The outer wall of a vehicle's cabinet goes all round a frame and is lowered over it. It stands on a plate of 770 x 560 mm with R45 corners, at a height of 228 mm above the floor, and a 1.2 mm roof ends at 910. On one long side, 9 mm behind the middle, are two tote bays with roller tops at 342 and 762 mm. Their stops, when raised, reach down to 322 and 742 mm, and no gap may show below them. The lower bay's liner, 344 mm wide with its top at 630, is drawn out sideways for repairs. The upper bay's hood, equally wide, is lowered in from above. The front takes a screen box of 274 x 212 mm from 648 mm up, and below it a service panel, 344 x 302 mm, from 311 mm up. Its M4 screws are at 320 and 604 mm, 125 mm to each side. We need 100 a year.

One wall without joints on the visible sides needs a single blank of about 2.58 x 0.68 m in 1.2 mm DC01. I laser-cut every opening while it is flat, roll the four R45 corners, and weld the one seam in the middle of the rear.

The lower window is 348 mm wide and ends at 633 mm, so the liner draws out with 2 mm at each side and 3 mm above. Its upper corners are R20. The upper bay is a notch, open to the top, because the hood comes from above. The sills are at 328 and 748 mm. That is 14 mm under the roller tops, and still 6 mm above the lower edge of a raised stop. A band of 115 mm remains between the two openings.

In front, the service opening is 304 x 262 mm, which leaves the panel a 20 mm lap all round. Four 5.4 mm holes there take clinch nuts, since the sheet is too thin for an M4 thread.

The part in CadQuery (millimetres):

```python
"""Skin."""

import cadquery as cq

CLINCH = {3: (4.2, 6.3, 1.5), 4: (5.4, 7.9, 2), 5: (6.4, 8.7, 2), 6: (8.7, 11, 4)}  # hole, body, height
SKIN_T = 1.2
TOP_Z = 208
TOP_T = 10
CAB_L, CAB_W, CAB_R, PLATE_T, ROOF_Z = 770, 560, 45, 10, 910
PLATE_Z = TOP_Z + TOP_T
CAB_Z = PLATE_Z + PLATE_T
BAY_X, BAY_W, BAY_R, SILL_Z, LINTEL_Z, DECK_PITCH = 9, 348, 20, 328, 633, 420
RECESS_W = 274
RECESS_Z = (648, 860)
HATCH_W, HATCH_Z, HATCH_LAP, HATCH_SCREWS = 344, (311, 613), 20, [(y, z) for y in (-125, 125) for z in (320, 604)]


def tube(length, width, radius):
    """A rounded block of the skin's height."""
    return (
        cq.Workplane("XY", origin=(0, 0, CAB_Z))
        .rect(length, width)
        .extrude(ROOF_Z - SKIN_T - CAB_Z)
        .edges("|Z")
        .fillet(radius)
    )


def side_window(width, height, z, radius):
    """A rounded cutter through the -x wall, centred at that z."""
    return (
        cq.Workplane("YZ", origin=(-CAB_L / 2, 0, z))
        .rect(width, height)
        .extrude(5, both=True)
        .edges("|X")
        .fillet(radius)
    )


part = tube(CAB_L, CAB_W, CAB_R).cut(tube(CAB_L - 2 * SKIN_T, CAB_W - 2 * SKIN_T, CAB_R - SKIN_T))

seam = cq.Workplane("XY", origin=(CAB_L / 2, 0, CAB_Z)).rect(10, 0.2).extrude(ROOF_Z - CAB_Z)  # welded seam
part = part.cut(seam)

bay = (
    cq.Workplane("XZ", origin=(BAY_X, -CAB_W / 2, (SILL_Z + LINTEL_Z) / 2))
    .rect(BAY_W, LINTEL_Z - SILL_Z)
    .extrude(5, both=True)
    .edges("|Y and >Z")
    .fillet(BAY_R)
)
upper_bay = (
    cq.Workplane("XZ", origin=(BAY_X, -CAB_W / 2, (SILL_Z + DECK_PITCH + ROOF_Z) / 2))
    .rect(BAY_W, ROOF_Z - SILL_Z - DECK_PITCH)
    .extrude(5, both=True)
)
part = part.cut(bay).cut(upper_bay)

recess = side_window(RECESS_W, RECESS_Z[1] - RECESS_Z[0], sum(RECESS_Z) / 2, 2)
hatch = side_window(HATCH_W - 2 * HATCH_LAP, HATCH_Z[1] - HATCH_Z[0] - 2 * HATCH_LAP, sum(HATCH_Z) / 2, 8)
screws = (
    cq.Workplane("YZ", origin=(-CAB_L / 2, 0, 0))
    .pushPoints(HATCH_SCREWS)
    .circle(CLINCH[4][0] / 2)
    .extrude(5, both=True)
)
part = part.cut(recess).cut(hatch).cut(screws)

result = part
```
